To balance a 24,000 rpm spindle rotor to 0.35 g mm at each end, metal must be taken away somewhere other than the copper cage, which carries current. This part gives that metal, once at each end of the cage, so 10,000 are needed a year. Both sit on a shaft seat of 18.03 mm h5 and go on from the rear: measured from the seat's front shoulder, which is 20 mm across, one fills the 6 mm up to the cage, the other starts at the cage's rear face at 94 mm, the seat ends at 100.5 mm, and the finished rotor slides through a 31 mm stator bore.

An imbalance of 0.35 g mm pulls with 0.35e-6 x 2,513² = 2.2 N at full speed, so corrections are small but must stay put. A plain ring, shrunk on, adds no key or screw that would itself need balancing.

The ring is 6 mm long, to fill the gap at the front, and 28 mm across, 1.5 mm clear of the stator bore all round. A 3 mm drill going 2 mm deep takes out 0.11 g at 13 mm radius, or 1.4 g mm, four times the permitted remainder, and leaves 3 mm of wall.

With the 18 mm bore up to 0.03 mm tight, the rim is stretched to 206,000 x 0.03 x 18 / 28² = 142 MPa. The edge of a drilled spot can see three times that, so I use 42CrMo4 rather than plain carbon steel.

It is turned from bar and the bore ground. Heating by 200 K opens the bore 0.043 mm, and a 0.5 mm lead-in at one end starts it on the seat.

The part in CadQuery (millimetres):

```python
"""Balance ring."""

import cadquery as cq

BREAK = 0.5
ROTOR_BORE = 18
BALANCE_D = 28
BALANCE_L = 6
BALANCE_OUT = [(0, BALANCE_D - 1), (BREAK, BALANCE_D), (BALANCE_L, BALANCE_D)]
BALANCE_IN = [(0, ROTOR_BORE + 0.6), (BREAK, ROTOR_BORE), (BALANCE_L, ROTOR_BORE)]


def section(outside, inside):
    """Half section of a turned piece."""
    return cq.Workplane("XY").polyline([(x, d / 2) for x, d in [*outside, *inside[::-1]]]).close()


balance = section(BALANCE_OUT, BALANCE_IN).revolve(360, (0, 0, 0), (1, 0, 0))

result = balance
```
